This pad makes one side arm of a salon chair soft to lean on and gives it its shape under a sewn cover 1 mm thick, whose seams sink another 1 mm. Taking x forward and z up from a datum at the seat's underside, the finished arm has corners at (85, -20), (-180, -20), (-232, 275), (130, 346) and (130, 90), the last three rounded to 70, 90 and 220 mm; it is 49 mm thick, and its lower outer edge curls in under the seat with a 40 mm radius. An 18 mm board, 14 mm inside that outline, is glued into the pad from the inner side, with its outer face 19 mm from the arm's inner face. We need 600 a year for this side.

Cover and sunken seams together need 2 mm, so I hold the foam 2 mm inside the finished arm on every side. That makes it 45 mm thick.

The board lies in a recess that follows its outline. Over the board 28 mm of foam remains, on the arm's outer side. Round the board's edge stands a rim 12 mm wide, which cushions the elbow from the plywood along the top. The inner side has no foam over the board, so a hip that presses there feels the plywood.

I mould it in polyurethane foam. Cutting the curled lower edge and the recess from block would take several set-ups, while a mould gives both at once. The recess opens straight toward the inner side and nothing undercuts it, so the pad lifts out.

The lower outer edge has a 38 mm radius, which becomes the 40 mm asked for under the cover. The other outer edges are rounded to 7 mm and the inner ones to 4 mm, so that the cover pulls over them smoothly.

The part in CadQuery (millimetres):

```python
"""Left arm foam, left as seen from the front of the chair.

The pad lies on its side: x runs forward, y up (the brief's z) and z outward from the finished arm's inner face.
The corners below are the right arm's, with x to the rear; the last line mirrors them.
"""

import cadquery as cq

SKIN = 1
BOARD_T = 18
BOARD_IN = 14
ARM_T = 50
ARM_Z = -20
ARM = [(-85, ARM_Z, 0), (180, ARM_Z, 0), (232, 275, 70), (-130, 346, 90), (-130, 90, 220)]
ARM_CURL = 40
ARM_R = 9
ARM_INNER_R = 6
SEAM_DEEP = 1
BOARD_FACE = SKIN + BOARD_T


def rounded(corners, inset, z, height):
    """A block from its corners, each as x, y and radius, drawn in by the inset."""
    block = (
        cq.Workplane("XY", origin=(0, 0, z))
        .polyline([c[:2] for c in corners])
        .close()
        .offset2D(-inset)
        .extrude(height)
    )
    for x, y, r in corners:
        if r:
            corner = cq.selectors.NearestToPointSelector((x, y, z + height / 2))
            block = block.edges("|Z").edges(corner).fillet(r - inset)
    return block


def arm_body(inset):
    """The right arm's pad, whose outer face curls in under the seat."""
    return (
        rounded(ARM, inset, inset, ARM_T - SKIN - 2 * inset)
        .edges(">Z").edges("<Y").fillet(ARM_CURL - inset)
        .faces(">Z").edges(">Y").fillet(ARM_R - inset)
        .edges("<Z").fillet(ARM_INNER_R - inset)
    )


def make_right_arm_foam():
    return arm_body(SKIN + SEAM_DEEP).cut(rounded(ARM, BOARD_IN, 0, BOARD_FACE))


result = make_right_arm_foam().mirror("YZ")
```
